- Red "on air" light window at the top front edge of a camera head, to be seen by a speaker in front and by people standing over it. It should glow evenly, with no bright spot.
- Datum: the lens axis and the bezel's front face, mm.
- Pocket in the bezel: 18.2 wide, curved about the lens axis, from radius 36.9 out to the bezel's rim at radius 42, open to the front and the top, and for its first 1 also below, into the bezel's bore in front of the camera's lens. Its floor is 2.8 behind the front face. The bezel's front edge has a bevel of 1.
- A 3 mm LED shines forward through the floor, 38 above the axis; its tip is 1.6 behind the floor's front. Its hole, 3.1 across, runs on to the bezel's front and cuts 0.45 into the pocket's lower wall.
- The floor also has a free hole of 3, at 8.3 to the right, seen from the front, and 37.4 above the axis.
- No load but a wiping cloth.
- 20,000 a year.

An even glow from a single LED needs a material that scatters, so this is milky red polycarbonate, moulded and bonded into the pocket.

It follows the pocket's curve: 18 mm wide and from 37 mm radius outward, which leaves 0.1 mm for adhesive at the sides and below. Front and top stand 0.2 mm proud of the bezel, and the light shows through both. A 0.7 mm bevel joins the two faces, so that the cloth catches no sharp edge there. The edges at the two ends, along the bottom of the front and along the back of the top are still drawn sharp; they stand 0.2 mm proud, and about 0.6 mm at the ends of the bevel, and must be rounded to 0.3 mm before the mould is cut.

The back has a shallow dish near the LED, about 3.8 mm across and 0.7 mm deep, which spreads the beam as it enters the plastic. Its middle is 1.3 mm above the LED's, because a dish of this size level with the LED would break through the underside.

The window begins at radius 37 mm, but the LED's hole reaches down to 36.45 mm and runs open to the front. A plain underside would leave a gap 0.55 mm high there, and bare light would show through it as a bright spot. A tongue under the window's middle therefore fills the notch that the hole cuts in the pocket's lower wall. It has a radius of 1.45 mm about the LED's axis, so it reaches down to 36.55 mm and leaves the same 0.1 mm for adhesive. It runs 1.8 mm forward from the window's back and ends flush with the lower wall, so it slides in from the front with the window. The adhesive is an opaque black one and must fill the gap round the tongue, so that no light passes there, but stay out of the LED's hole.

The front 1.2 mm of the underside is open to the bezel's bore, and red light from it can fall on the camera's front glass and veil the picture. The underside is therefore painted an opaque black before the window is bonded in, and so is the rounding along its front. The paint also covers the tongue's underside and its front end, which would otherwise shine straight ahead. The other faces are masked: front and top must glow, the dish must let the light in, and the adhesive holds best on bare plastic at the back and sides. The paint must be one made for polycarbonate, which many solvents crack.

Front and top are both on show, so the gate goes on the back, where the floor's free 3 mm hole has room for its stub. Whether the ends look as bright as the middle is to be judged on samples.

The part in FreeCAD (millimetres):

```python
"""Tally lens. The camera's lens axis is y, the front looks toward -y and z is up; the bezel's front face is at y = -60.5."""

import FreeCAD as App
import Part
from FreeCAD import Vector

HEAD_R = 42
HEAD_FRONT = -60.5
TALLY_W, TALLY_H, TALLY_D, TALLY_PROUD = 18, 5, 2.8, 0.2
HOLLOW_Z = HEAD_R - 2.7
HOLLOW_R = 2
LED_Z = HEAD_R - 4
TONGUE_R, TONGUE_L = 1.45, 1.8


def tally_bar(grow):
    """The tally's place at the top of the bezel."""
    profile = Part.makePolygon([
        Vector(HEAD_R - TALLY_H - grow, HEAD_FRONT - TALLY_PROUD, 0),
        Vector(HEAD_R - 0.5, HEAD_FRONT - TALLY_PROUD, 0),
        Vector(HEAD_R + TALLY_PROUD, HEAD_FRONT + 0.5, 0),
        Vector(HEAD_R + TALLY_PROUD, HEAD_FRONT + TALLY_D, 0),
        Vector(HEAD_R - TALLY_H - grow, HEAD_FRONT + TALLY_D, 0),
        Vector(HEAD_R - TALLY_H - grow, HEAD_FRONT - TALLY_PROUD, 0),
    ])
    ring = Part.Face(profile).revolve(Vector(0, 0, 0), Vector(0, 1, 0), 360)
    width = TALLY_W + 2 * grow
    return ring.common(Part.makeBox(width, 200, 50, Vector(-width / 2, -100, 0)))


def lens(radius, back, edge, bulge):
    tip = back - edge - bulge
    sphere_r = (radius**2 + bulge**2) / (2 * bulge)
    barrel = Part.makeCylinder(radius, edge + bulge, Vector(0, tip, 0), Vector(0, 1, 0))
    return barrel.common(Part.makeSphere(sphere_r, Vector(0, tip + sphere_r, 0)))


# a tongue that fills the notch of the LED's hole in the pocket's lower wall, so that no bare light gets out under the window
tongue = Part.makeCylinder(
    TONGUE_R, TONGUE_L, Vector(0, HEAD_FRONT + TALLY_D, LED_Z), Vector(0, -1, 0)
)

# a hollow that spreads the LED's light
hollow = lens(HOLLOW_R, HEAD_FRONT + TALLY_D + 1, 0.9, 0.8).translated(Vector(0, 0, HOLLOW_Z))

# the underside and the tongue's front end are painted black, to keep red light off the camera's front glass
result = tally_bar(0).fuse(tongue).removeSplitter().cut(hollow).removeSplitter()
Part.show(result)
```
